- Keeps a valve stem from being blown out by water, and centres the actuator on the valve.
- Sits in a round recess, 35 mm across and 3 deep. Heights below are from the recess floor.
- Two M3 threads in the floor, 13.5 either side of the stem's axis.
- The stem, 17.95 across, turns a quarter turn through it. The stem's collar, 20.85 across with a 0.5 edge chamfer, ends 0.3 below the floor.
- The actuator's foot rests at height 3 and has a 35 bore to be centred.
- Inside that bore, a 34.7 shaft end turns at height 6. Nothing may touch it.
- Push from the stem: water on a 21 mm seal, 554 N at 16 bar and 831 N in the 24 bar test.
- Damp; 3,000 a year.

A plain ring does both jobs, turned from 303 stainless bar because it lives in a damp joint and is never painted.

Its outside is 34.9 mm, 0.1 under both the recess and the actuator's bore. At 5.5 mm thick it stands 2.5 mm above the valve to centre the actuator, and stays 0.5 mm below the turning shaft end. That gap rules out raised screw heads, so the two holes are countersunk.

The 18.5 mm bore clears the stem but overlaps its collar. Inside the collar's chamfer that leaves about 40 mm² of contact, or 554 / 40 = 14 MPa at 16 bar. Each M3 screw then carries 277 N, about 55 MPa on its 5 mm² thread section.

The model, in build123d:

```python
"""Retainer."""

from typing import NamedTuple
from build123d import *

DOWN = (0, 0, -1)
ON_BASE = (Align.CENTER, Align.CENTER, Align.MIN)
SIDES = (1, -1)
SINK_M3 = 6.8


class Holes(NamedTuple):
    """Like holes: their mouths, the way in, their size, and any thread or countersink."""
    at: list
    along: tuple
    d: float
    depth: float
    thread: tuple = ()
    thread_depth: float = 0
    sink: float = 0


def level(points, z):
    return [(x, y, z) for x, y in points]


SPIGOT_D = 35
STEM_D = 18
RETAINER_T, RETAINER_SCREWS = 5.5, [(s * 13.5, 0) for s in SIDES]
RETAINER = (STEM_D + 0.5, SPIGOT_D - 0.1, RETAINER_T)
RETAINER_HOLES = Holes(level(RETAINER_SCREWS, RETAINER_T), DOWN, 3.4, RETAINER_T, sink=SINK_M3)


def outline(points):
    """A face through the points (u, v) or (u, v, corner radius)."""
    clockwise = sum(a[0] * b[1] - b[0] * a[1] for a, b in zip(points, points[1:] + points[:1])) < 0
    with BuildSketch() as sketch:
        with BuildLine():
            Polyline(*[p[:2] for p in (points[::-1] if clockwise else points)], close=True)
        make_face()
        for u, v, radius in (p for p in points if len(p) == 3):
            fillet(sketch.vertices().sort_by_distance((u, v, 0))[0], radius)
    return sketch.face()


def spun(profile, plane=Plane.XZ):
    """A profile (radius, height) revolved about the plane's second axis."""
    return Solid.revolve(plane * outline(profile), 360, Axis(plane.origin, plane.y_dir))


def ring(bore, outside, length, z=0):
    return spun([(bore / 2, z), (outside / 2, z), (outside / 2, z + length), (bore / 2, z + length)])


def facing(at, way):
    return Plane(at, z_dir=way).location


def drill(*groups):
    for holes in groups:
        with Locations(*[facing(at, holes.along) for at in holes.at]):
            Cylinder(holes.d / 2, holes.depth, align=ON_BASE, mode=Mode.SUBTRACT)
            if holes.thread:
                Cylinder(holes.thread[0] / 2, holes.thread_depth, align=ON_BASE, mode=Mode.SUBTRACT)
            if holes.sink:
                Cone(holes.sink / 2, 0, holes.sink / 2, align=ON_BASE, mode=Mode.SUBTRACT)


with BuildPart() as retainer:
    add(ring(*RETAINER))
    drill(RETAINER_HOLES)

result = retainer.part
```
